- Top half of the body and four arms of a 130 g toy quadcopter; 50,000 a year.
- Datum, mm: ground z 0, centred between rotor axes at (±77.5, ±77.5), nose toward −y.
- Lower half: flat joint at z 40, ten 1.4 x 4 screws from below.
- Each rotor, with inboard along a line 36° from sideways at the front and 50° at the rear: bearing plate to clamp, top at z 34; 6 mm bearing tower up to z 48.5, with three fins to centre, 9.7 mm across at z 46; 7 mm motor 10.5 inboard, top at z 49.3, shedding 1.2 W; two 1.4 screws from below, 9.8 inboard and 7 to each side, tips at z 43.
- Guard feet at z 46.5, 9.3 from the rotor axis: 2 x 4 pegs at −6° and 91° from sideways, 1.7 screw at 42.5°.
- Canopy screws at (0, −31), (0, −2.5); tail cover screws at (±11, 12.5).
- Door pivots: 1.8 mm, y 28.2, z 56.9.
- Battery, 25 wide and up to z 43.5, goes in through the tail; its plug lies above it, up to z 50.3.
- Light boards end at z 36, switch at z 40.5; both need holding down.
- Lift: 0.48 N a rotor.

The shell has to hold many parts down at once, so nearly everything inside it points straight down. That suits one ABS moulding with a plain vertical draw and 1 mm walls.

- Two 2.2 mm pillars at each rotor reach 0.04 mm past the bearing plate's top. At nominal size they crush slightly and clamp it without play. But floor, plate and pillar can each be 0.05 mm out, 0.15 mm in all, which can leave a gap of 0.11 mm. So the pillars' holes in the mould must be deepened on the first mouldings until every plate is gripped.
- Fingers bear on the light boards. Small ribs stop 0.2 mm above the motors, in case one creeps up.
- Screw bosses are 2.9 mm across for 1.4 mm screws. Most shell-screw bosses are tied to the wall by a rib.
- A 10 mm hole in each pod passes the bearing tower and centres it by its fins, with 0.15 mm of room at each.
- Nine slots round each pod let the motor's heat out. Four at each arm's root, over 50 mm from the motor, air the body.
- Guard pegs drop into 4 mm deep sockets, open below, which take side knocks off the screw.
- The door's pivots lie in open cradles, so the door is laid in before the tail cover closes them.

Lift stresses the arms very little. The wall is set by moulding and handling.

CAD program (CadQuery, mm):

```python
"""Upper shell."""

import math
import cadquery as cq

REACH = 77.5                    # rotor axes from the middle, in x and y
SEAM = 40                       # height of the flat joint between the shells
WALL = 1.0
THIN = 0.95                     # ribs and small walls
DRAFT, FINE_DRAFT = 1.0, 0.7
GAP = 0.1                       # between neighbouring mouldings
NOSE = -53.8
NOSE_RADIUS = 26
NOSE_LEAN = 10
TAIL, TAIL_HALF = 32, 16.5
HULL = [(-56, 13.0, 12.7, 41.8, 11.4, 43.0), (-45, 15.6, 15.3, 43.0, 14.6, 44.4), (-35, 18.6, 18.0, 44.2, 16.1, 46.4),
        (-25, 21.4, 20.4, 45.6, 16.9, 50.0), (-15, 22.6, 21.3, 47.6, 17.4, 53.0), (0, 22.8, 21.4, 50.0, 17.5, 55.0),
        (15, 23.4, 21.7, 51.2, 17.2, 55.0), (25, 25.4, 22.0, 51.0, 16.9, 53.8), (36, 26.6, 21.9, 49.0, 16.6, 51.6)]
FRONT_ARM = [((10, -47), (15, -6), 0.42, 46.4, 7.5), ((30, -58.6), (37.5, -41.2), 0.52, 45.3, 5.4), ((67, -78), (73.5, -67.3), 0.5, 43.6, 3.9)]
REAR_ARM = [((17, -4.5), (17, 30.5), 0.6, 47.6, 7.5), ((42.5, 15.5), (36.5, 35.3), 0.5, 45.8, 5.4), ((76.8, 66.8), (66.8, 74.2), 0.5, 43.3, 3.9)]
ARM_CREASE = 42.2
ARM_VENTS, VENT_COUNT, VENT_WIDTH = [((24.9, -32.1), (1.4, -2), 45, 5.6), ((28.8, 14.3), (2, 1), -57, 4.6)], 4, 1.05
ARM_DIMPLES = [(21.7, -39.3, 45.6), (28, 18.7, 46.1)]
SHELL_SCREWS = [((39.2, 17.6), 42.3, -52), ((57.6, 45), 42.2, -34), ((43, -61.6), 42.2, -118),
                ((27.5, 28.6), 42.4, 104), ((8, -42), 43.6, None)]
BOSS_FOOT = 38.6
LEAD_IN = 0.3
NOTCH_HALF = 10.2
DECK_SCREWS, PANEL_SCREWS, DECK_SEAT = [(0, -31), (0, -2.5)], [(11, 12.5), (-11, 12.5)], 2
DECK_WINDOW = (14.2, -25.5, -8)                             # half width, from y, to y
HINGE_Y, HINGE_Z, PEG, PEG_END = 28.2, 56.9, 1.8, 12.6
DOOR_BACK = 38
DECK_GATE = (0, 6)
STUB = 3
CELL_WIDTH = 25
BAY_HALF = CELL_WIDTH / 2 + 0.5
BAY_MOUTH = 50.9
BAY_END = TAIL - 1.6
BAY_FLARE = 0.7
SWITCH_AT = (-25.4, 13)
SWITCH_BODY = (3.7, 8.6, 3.5)
SWITCH_Z = 37
LIGHT_PLACES = [((32.6, -48.9), -36), ((45, 33.1), 54.5)]       # place and direction at x > 0
LENS_TOP = 35.2
LIGHT_PEGS = 9.5
LIGHT_THICK = 0.8
LARGE = (1.7, 6)
SMALL = (1.4, 4)
LONG = (1.4, 12)
PILOT, CLEAR, BOSS = 0.78, 0.2, 2.1          # pilot and boss in diameters; clearance in mm
FRONT_BEARING, REAR_BEARING = -36, 50      # direction of the pods at x > 0
POD_RADIUS = 14
POD_TOP = 46.5
POD_SHOULDER = (13.3, 43.8)
POD_FLAT = 10.8
POD_DECK = 33                   # the lower shell's floor: the bearing plate stands on it, the gears run under it
CAP_OFFSET, CAP_RADIUS, CAP_TOP = 11, 5.1, 52.8
CAP_BLEND, BLEND_HALF = [(-26, 43.2), (-21, 44.2), (-17, 45.3), (-13.5, 46.5), (-9.5, 47.2)], 5.6       # x and crown z where the arm sweeps up into the cap
MODULE, PINION_TEETH, GEAR_TEETH = 0.3, 10, 60
CENTRES = MODULE * (PINION_TEETH + GEAR_TEETH) / 2
CUP_TOP = POD_DECK - WALL
POD_VENTS = [middle + step for middle in (-90, 0, 90) for step in (-14, 0, 14)]
CUP_SCREWS = [(-9.8, 7), (-9.8, -7)]
CARRIER_PILLARS, PILLAR, PILLAR_CRUSH = [(-3.6, 6), (-3.6, -6)], 2.2, 0.04
MOTOR_LENGTH = 20
MOTOR_FACE = 29.3
TOWER_HOLE = 10
SPOKE_ANGLES = (14, 71)
GUARD_PITCH = 9.3
GUARD_PEG = 2
PEG_LENGTH = 4
GUARD_PEG_ANGLES = (-6, 91)
GUARD_SCREW_ANGLE = sum(SPOKE_ANGLES) / 2


def tan(degrees):
    return math.tan(math.radians(degrees))


def row_at(rows, x):
    """The row at x, on curves that pass through the given rows and never overshoot them."""
    rates = [[(v - u) / (b[0] - a[0]) for u, v in zip(a, b)] for a, b in zip(rows, rows[1:])]
    slopes = [rates[0], *([2 * p * q / (p + q) if p * q > 0 else 0 for p, q in zip(a, b)] for a, b in zip(rates, rates[1:])), rates[-1]]
    k = min(max(sum(r[0] <= x for r in rows) - 1, 0), len(rows) - 2)
    h = rows[k + 1][0] - rows[k][0]
    t = (x - rows[k][0]) / h
    return [(1 + 2 * t) * (1 - t) ** 2 * a + t * (1 - t) ** 2 * h * p + t * t * (3 - 2 * t) * b + t * t * (t - 1) * h * q
            for a, b, p, q in zip(rows[k], rows[k + 1], slopes[k], slopes[k + 1])]


def spread(start, end, count):
    return [start + (end - start) * k / (count - 1) for k in range(count)]


def inset(points, depths):
    """An anticlockwise polygon with each side moved inward by its own depth."""
    sides = []
    for a, b, depth in zip(points, points[1:] + points[:1], depths):
        n = cq.Vector(a[1] - b[1], b[0] - a[0], 0).normalized()
        sides.append((n.x, n.y, n.x * a[0] + n.y * a[1] + depth))
    return [((c * e - f * b) / (a * e - d * b), (a * f - d * c) / (a * e - d * b)) for (a, b, c), (d, e, f) in zip(sides[-1:] + sides, sides)]


def outline(corners, radii=None, depth=0.0):
    """A closed wire through the corners, each rounded by its radius less the depth."""
    corners, spans = [cq.Vector(c) for c in corners], []
    for a, b, c, r in zip(corners[-1:] + corners, corners, corners[1:] + corners[:1], radii or [0] * len(corners)):
        u, v = (a - b).normalized(), (c - b).normalized()
        half, r = u.getAngle(v) / 2, r and max(r - depth, 0.3)
        spans.append((b + u * (r / math.tan(half)), b + (u + v).normalized() * (r / math.sin(half) - r), b + v * (r / math.tan(half))) if r else (b,))
    edges = []
    for span, after in zip(spans, spans[1:] + spans[:1]):
        edges += [cq.Edge.makeThreePointArc(*span)] if len(span) > 1 else []
        edges.append(cq.Edge.makeLine(span[-1], after[0]))
    return cq.Wire.assembleEdges(edges)


def both_sides(half):
    """A symmetric outline from its half at x > 0."""
    return half + [(-x, y) for x, y in reversed(half) if x]


def block(x, y, z):
    """A box between two values of x, y and z."""
    return (cq.Workplane("XY", origin=(min(x), min(y), min(z)))
            .box(abs(x[1] - x[0]), abs(y[1] - y[0]), abs(z[1] - z[0]), centered=False).val())


def post(at, d, z0, z1, draft=DRAFT):
    """A round post or pin, d across at z0 and tapering toward z1."""
    foot, way, length = cq.Vector(at[0], at[1], z0), cq.Vector(0, 0, z1 - z0), abs(z1 - z0)
    if draft:
        return cq.Solid.makeCone(d / 2, d / 2 - length * tan(draft), length, foot, way)
    return cq.Solid.makeCylinder(d / 2, length, foot, way)


def pad(points, z0, z1, draft=DRAFT, radius=0.0):
    """An anticlockwise outline at z0, tapering toward z1."""
    lean = abs(z1 - z0) * tan(draft)
    return cq.Solid.makeLoft([outline([(*p, z) for p in inset(points, [d] * len(points))], [radius] * len(points), d) for z, d in ((z0, 0), (z1, lean))], True)


def rib(x, y, z0, z1, draft=DRAFT, radius=0.0):
    (x0, x1), (y0, y1) = sorted(x), sorted(y)
    return pad([(x0, y0), (x1, y0), (x1, y1), (x0, y1)], z0, z1, draft, radius)


def turned(profile, radii=None, depth=0.0):
    """A solid of revolution about z from (r, z) corners."""
    face = cq.Face.makeFromWires(outline([(r, 0, z) for r, z in profile], radii, depth))
    return cq.Solid.revolve(face, 360, cq.Vector(0, 0, 0), cq.Vector(0, 0, 1))


def rod(d, start, end):
    """A round bar between two points."""
    way = cq.Vector(end) - cq.Vector(start)
    return cq.Solid.makeCylinder(d / 2, way.Length, cq.Vector(start), way)


def joined(first, *others):
    return first.fuse(*others)


def group(shapes):
    """A workplane that holds the shapes, to add or cut them together."""
    return cq.Workplane("XY").newObject(shapes)


def paired(shape):
    return [shape, shape.mirror("YZ")]


def place(x, y, degrees=0):
    """A place in plan, turned about z."""
    return cq.Location((x, y, 0), (0, 0, 1), degrees)


CORNERS = [(1, -1), (-1, -1), (-1, 1), (1, 1)]
BEARINGS = [FRONT_BEARING, 180 - FRONT_BEARING, 180 - REAR_BEARING, REAR_BEARING]
PODS = [place(x * REACH, y * REACH, bearing) for (x, y), bearing in zip(CORNERS, BEARINGS)]
LIGHTS = [place(x * at[0], at[1], way if x > 0 else 180 - way) for x, y in CORNERS for at, way in [LIGHT_PLACES[y > 0]]]


def round_corners(radius, degrees):
    """The same place on all four guards, from its radius and angle on the rear left one."""
    px, py = radius * math.cos(math.radians(degrees)), radius * math.sin(math.radians(degrees))
    return [(x * (REACH + px), y * (REACH + py)) for x, y in CORNERS]


def at_each(places, shapes):
    return [shape.moved(location) for location in places for shape in shapes]


def plan(depth, z0, z1, nose, lean):
    """The fuselage seen from above, with its round nose and chamfered tail, leaning in from z0 to z1."""
    wires = []
    for z in (z0, z1):
        rise = abs(z - SEAM) * (1 if (z - SEAM) * (z1 - z0) > 0 else -1)
        front, back = (depth * math.hypot(1, tan(a)) + rise * tan(a) for a in (lean, DRAFT))
        apex = nose - NOSE_RADIUS * (math.hypot(1, tan(33)) - 1)
        half = [(0, apex), (45, apex + 45 * tan(33)), (45, TAIL - (45 - TAIL_HALF) * tan(40)), (TAIL_HALF, TAIL)]
        points = inset(both_sides(half), [front, 0, back, back, back, 0, front])
        wires.append(outline([(*p, z) for p in points], [NOSE_RADIUS - front / 2, 0, 0, 0, 0, 0, 0]))
    return cq.Solid.makeLoft(wires, True)


def deck_z(y):
    return row_at(HULL, y)[5]


def hull(depth):
    wires, d = [], depth * 1.06
    for y in spread(HULL[0][0], HULL[-1][0], 14):
        _, foot, shoulder, high, deck, top = row_at(HULL, y)
        points = inset(both_sides([(foot, SEAM), (shoulder, high), (deck, top)]), [d] * 5 + [-1 - d])
        wires.append(outline([(x, y, z) for x, z in points], [0, 1.6, 0, 0, 1.6, 0], d))
    return cq.Solid.makeLoft(wires).intersect(plan(depth, SEAM - 3, 60, NOSE + WALL + 2 * GAP, NOSE_LEAN))


def arm(stations, depth):
    """The upper half of an arm: flat facets between its stations."""
    wires = []
    for k, (front, back, ridge, top, _) in enumerate(stations):
        start, way = cq.Vector(front), cq.Vector(back) - cq.Vector(front)
        near = [s for s in stations[max(k - 1, 0):k + 2] if s is not stations[k]]
        skews = [[1 / math.sin(way.getAngle(cq.Vector(s[e]) - cq.Vector(stations[k][e]))) for s in near] for e in (0, 1)]
        a, b = (sum(s) / len(s) for s in skews)
        width, da, db = way.Length, depth * max(skews[0]), depth * max(skews[1])
        points = inset([(width, SEAM), (width - 0.4 * b, ARM_CREASE), (ridge * width, top), (0.4 * a, ARM_CREASE), (0, SEAM)], [db, depth, depth, da, -1 - depth])
        wires.append(outline([start + way.normalized() * u + cq.Vector(0, 0, z) for u, z in points], [0, 1.3, 6, 1.3, 0], depth))
    return cq.Solid.makeLoft(wires, True)


def cap_blend(depth):
    half, foot = BLEND_HALF - 1.3 * depth, SEAM + 1.2 - 0.3 * depth
    wires = []
    for x, crown in CAP_BLEND:
        start, end = cq.Vector(x, half, foot), cq.Vector(x, -half, foot)
        arc = cq.Edge.makeThreePointArc(start, cq.Vector(x, 0, crown - 1.05 * depth), end)
        wires.append(cq.Wire.assembleEdges([arc, cq.Edge.makeLine(end, start)]))
    return cq.Solid.makeLoft(wires)


def pod_top(depth):
    dome = turned(inset([(0, SEAM), (POD_RADIUS, SEAM), POD_SHOULDER, (POD_FLAT, POD_TOP), (0, POD_TOP)], [-1.2 - depth, depth, depth, depth, 0]), [0, 0, 4, 2, 0], depth)
    profile = [(0, SEAM), (CAP_RADIUS + 1.1, SEAM), (CAP_RADIUS + 0.95, ARM_CREASE + 0.6), (CAP_RADIUS + 0.25, ARM_CREASE + 2.2), (CAP_RADIUS, CAP_TOP), (0, CAP_TOP)]
    cap = turned(inset(profile, [-0.8 - depth, *[depth * 0.95] * 4, 0]), [0, 0, 0, 3 + 2 * depth, 1, 0], depth)
    return joined(dome.moved(place(0, 0, 180)), cap.moved(place(-CAP_OFFSET, 0)), cap_blend(depth))


def upper_skin(depth):
    arms = [a for stations in (FRONT_ARM, REAR_ARM) for a in paired(arm(stations, depth))]
    return joined(hull(depth), *arms, *at_each(PODS, [pod_top(depth)]))


def screw_places():
    return [((side * x, y), top, way if way is None or side > 0 else 180 - way) for (x, y), top, way in SHELL_SCREWS for side in (1, -1)]


def pilot(at, screw, z0, z1):
    """The drafted hole that a self-tapping screw cuts its thread in."""
    return post(at, PILOT * screw[0] + 0.08, z0, z1, FINE_DRAFT)


def boss(at, foot, top):
    """A boss of the upper shell, chamfered at its foot."""
    r = BOSS * SMALL[0] / 2
    return turned([(0, foot), (r - LEAD_IN, foot), (r, foot + LEAD_IN), (r + (top - foot) * tan(FINE_DRAFT), top), (0, top)]).moved(place(*at))


def dimple(at):
    """The mark of a pin gate."""
    x, y, z = at
    return cq.Workplane("XY", origin=(x, y, z + 1.3)).sphere(1.5).val()


def seat_z(at):
    """Where a boss of the canopy or the top panel stands on the deck."""
    return round(deck_z(at[1]), 1) + 0.4


def upper_inside():
    """All that lies under the middle of the upper shell's wall."""
    return joined(upper_skin(WALL / 2), block((-200, 200), (-200, 200), (0, SEAM + 0.3)))


def upper_openings():
    """Vents, windows and holes that are open from above."""
    vents = []
    for (x, y), (dx, dy), way, length in ARM_VENTS:
        vent = rib((-length / 2, length / 2), (-VENT_WIDTH / 2, VENT_WIDTH / 2), 49, SEAM + 1.5, 0, 0.5)
        vents += [v for k in range(VENT_COUNT) for v in paired(vent.moved(place(x + k * dx, y + k * dy, way)))]
    slot = rib((POD_RADIUS - 2.1, POD_RADIUS + 1), (-0.6, 0.6), POD_TOP + 1, SEAM + 2.3, DRAFT, 0.4)
    pods = at_each(PODS, [*(slot.moved(place(0, 0, a)) for a in POD_VENTS), post((0, 0), TOWER_HOLE, POD_TOP + 1, POD_TOP - 1.5, 0)])
    pegs = [post(at, GUARD_PEG + 0.12, POD_TOP + 1, POD_TOP - PEG_LENGTH - 0.2, FINE_DRAFT) for a in GUARD_PEG_ANGLES for at in round_corners(GUARD_PITCH, a)]
    pilots = [pilot(at, LARGE, POD_TOP + 1, POD_TOP - LARGE[1] + 0.5) for at in round_corners(GUARD_PITCH, GUARD_SCREW_ANGLE)]
    half, front, back = DECK_WINDOW
    seats = [post(at, d, 60, seat_z(at) - deep, 0) for at in DECK_SCREWS + PANEL_SCREWS for d, deep in ((BOSS * LARGE[0] + 0.2, 0), (LARGE[0] + CLEAR, DECK_SEAT + 0.2))]
    return [*vents, *pods, *pegs, *pilots, *seats, rib((-half, half), (front, back), 60, 46, 0, 2)]


def upper_mouth():
    """The bay's mouth in the tail; its sides flare, to lead the cell in."""
    return pad(both_sides([(BAY_HALF - 0.2, BAY_END - 1), (BAY_HALF + BAY_FLARE, TAIL), (BAY_HALF + BAY_FLARE, DOOR_BACK + 4)]), SEAM - 1, BAY_MOUTH)


def make_upper_shell():
    bosses = [*(boss(at, BOSS_FOOT, 48) for at, _, _ in screw_places()), *at_each(PODS, [post(at, BOSS * LONG[0], SEAM, POD_TOP, -FINE_DRAFT) for at in CUP_SCREWS])]
    ties = [rib((1, 4), (-THIN / 2, THIN / 2), SEAM + 0.5, 46, -FINE_DRAFT).moved(place(*at, way)) for at, _, way in screw_places() if way]
    pillars = at_each(PODS, [post(at, PILLAR, POD_DECK + WALL - PILLAR_CRUSH, POD_TOP, -FINE_DRAFT) for at in CARRIER_PILLARS])
    sockets = [post(at, d, POD_TOP, POD_TOP - deep) for d, deep, angles in ((GUARD_PEG + 2.1, PEG_LENGTH, GUARD_PEG_ANGLES), (BOSS * LARGE[0], LARGE[1] - 0.7, [GUARD_SCREW_ANGLE]))
               for a in angles for at in round_corners(GUARD_PITCH, a)]
    fingers = at_each(LIGHTS, [post((x * LIGHT_PEGS, 0), PILLAR, LENS_TOP + LIGHT_THICK, 48, -FINE_DRAFT) for x in (1, -1)])
    stops = at_each(PODS, [rib((-CENTRES - THIN / 2, -CENTRES + THIN / 2), (y * 2.3, y * 5), MOTOR_FACE + MOTOR_LENGTH + 2 * GAP, CAP_TOP, -FINE_DRAFT) for y in (1, -1)])
    (x, y), (_, long, high) = SWITCH_AT, SWITCH_BODY
    stops += [rib((x - 1.2, x + 1.2), (y + end * (long / 2 - THIN), y + end * long / 2), SWITCH_Z + high + GAP, 48, -FINE_DRAFT) for end in (1, -1)]
    r, end = PILOT * LONG[0] / 2, CUP_TOP - WALL + LONG[1] + 0.6          # the pilots for the two screws from below at each rotor end in a point, which keeps the dome's wall
    pointed = turned([(0, SEAM - 1), (r + 0.04, SEAM - 1), (r, end - 0.8), (0.25, end), (0, end)])

    shell = (cq.Workplane(obj=upper_skin(0))
             .cut(group([upper_skin(WALL)]))
             .intersect(group([block((-200, 200), (-200, 200), (SEAM, SEAM + 60))])))
    # Bosses for the shell screws, pillars that clamp the bearing plates, guard sockets, and stops over light boards, motors and switch
    inner = joined(*bosses, *ties, *pillars, *sockets, *fingers, *stops).intersect(upper_inside())
    shell = shell.union(group(inner.Solids()))
    # Level seats for the canopy and the panel, the cradles of the door's pegs and the rests under its hood
    seats = [post(at, 5.8, seat_z(at) - DECK_SEAT, seat_z(at) + 0.7, 0) for at in DECK_SCREWS + PANEL_SCREWS]
    cradle = rib((PEG_END - 1.2, PEG_END - 0.1), (HINGE_Y - 1.9, HINGE_Y + 1.9), deck_z(HINGE_Y + 2) - 0.4, HINGE_Z, FINE_DRAFT)
    cradle = cradle.cut(rod(PEG + 0.2, (0, HINGE_Y, HINGE_Z), (20, HINGE_Y, HINGE_Z)))
    rest = rib((NOTCH_HALF - 2.2, NOTCH_HALF - 1), (HINGE_Y - 1.2, HINGE_Y + 0.6), deck_z(HINGE_Y + 2) - 0.4, HINGE_Z - PEG / 2 - 1.5 * GAP, FINE_DRAFT)
    sprue = post(DECK_GATE, STUB, deck_z(DECK_GATE[1]) - WALL / 2, HINGE_Z)          # the foot of the sprue
    dimples = [*at_each(PODS, [dimple((-CAP_OFFSET, 0, CAP_TOP + 0.1))]), *(d for at in ARM_DIMPLES for d in paired(dimple(at)))]
    return (shell
            .union(group(seats))
            .union(group(paired(cradle)))
            .union(group(paired(rest)))
            .union(group([sprue]))
            .cut(group([*upper_openings(), upper_mouth()]))
            .cut(group([pilot(at, SMALL, BOSS_FOOT - 1, top) for at, top, _ in screw_places()]))
            .cut(group(at_each(PODS, [pointed.moved(place(*at)) for at in CUP_SCREWS])))
            .cut(group(dimples)))


result = make_upper_shell()
```
